A robot's torso frame has two side walls of 3 mm sheet, each bent inward at the bottom to stand on the pelvis. The bend alone is too soft, so we want a part in that corner which takes the load directly. Datum: midway between the two points where a hip's roll and yaw axes cross, x to the side, y back, z up. The sheet's floor is at z = 66 and its wall's inside at x = 82, with a 3 mm inner bend radius; the floor flange ends at x = 54. Two M6 bolts go down into the pelvis at x = 64, y = -8 and 34. The wall has four holes for M5 at z = 91, y = -8, 6, 20 and 34. A resistor hangs on the wall from z = 107 up. With both hip drives at peak, each side passes a 160 Nm fore-and-aft tipping moment. Two per robot, 400 a year; one design for both sides.

Tipping lifts the wall at one M6 bolt and presses at the other: 160 Nm over their 42 mm spacing is 3.8 kN. The wall pulls 18 mm outside that bolt and is too thin to hold the block square, so the block levers on its toe, 10 mm inside the bolt. This raises the bolt's load to 10.7 kN and bends the base there with 69 Nm. Over half the block's 56 mm length, less the 6.6 mm hole, a 10 mm base then sees about 190 MPa. 6061-T6 yields at 240 MPa or more, so the base holds, but without much to spare. The bolts must be of class 12.9, as the proof load of an M6 in class 8.8 is only 11.6 kN.

The section is an L, milled from bar. The upright is 7 mm thick and reaches z = 98, clear of the resistor. It is tapped through for the four M5 screws, of which the outer ones carry about 3.4 kN each in shear. The inner corner has a 5.5 mm radius, which suits a cutter and eases the stress. The outer corner is rounded to 3.5 mm, so the block sits on floor and wall and not on the bend.

The holes lie evenly about the block's middle, so turned end for end it fits the other side.

The model, in FreeCAD:

```python
"""Foot block. Takes the torso's weight and moments from a side's wall straight to the two bolts in the pelvis, past the sheet's bend. It serves both sides."""

import FreeCAD as App
import Part
from FreeCAD import Vector

PELVIS_HALF = (148, 63)
CLEAR = {2.5: 2.9, 3: 3.4, 4: 4.5, 5: 5.5, 6: 6.6}  # ISO 273 medium
TRUNK_BOLTS = [(x, y) for x in (64, -64) for y in (-8, 34)]
SHEET_T = 3
FRAME_X = 85
FOOT_BLOCK, FOOT_BLOCK_Y, FOOT_BLOCK_SCREWS = (10, 7, 98), (-15, 41), [(y, 91) for y in (-8, 6, 20, 34)]  # in the corner of each side's foot: base, upright, top
PAN_HALF = 52
PAN_Z = PELVIS_HALF[1]


def foot_block_bolts():
    return [spot for spot in TRUNK_BOLTS if spot[0] > 0]


def fillet_corner(shape, x, z, radius):
    """Rounds the edge that runs along y at (x, z)."""
    middle = Vector(x, sum(FOOT_BLOCK_Y) / 2, z)
    edges = [e for e in shape.Edges if e.CenterOfMass.distanceToPoint(middle) < 1e-3]
    return shape.makeFillet(radius, edges)


(base, upright, top), wall, floor, toe = FOOT_BLOCK, FRAME_X - SHEET_T, PAN_Z + SHEET_T, PAN_HALF + 2
start, end = FOOT_BLOCK_Y

corners = [(toe, floor), (wall, floor), (wall, top), (wall - upright, top), (wall - upright, floor + base), (toe, floor + base)]
outline = Part.makePolygon([Vector(x, start, z) for x, z in corners + corners[:1]])
piece = Part.Face(outline).extrude(Vector(0, end - start, 0))
piece = fillet_corner(piece, wall, floor, SHEET_T + 0.5)
piece = fillet_corner(piece, wall - upright, floor + base, 5.5)

holes = [Part.makeCylinder(CLEAR[6] / 2, base, Vector(x, y, floor)) for x, y in foot_block_bolts()]
# Threaded holes
holes += [Part.makeCylinder(5 / 2, upright, Vector(wall - upright, y, z), Vector(1, 0, 0)) for y, z in FOOT_BLOCK_SCREWS]

result = piece.cut(holes)
Part.show(result)
```
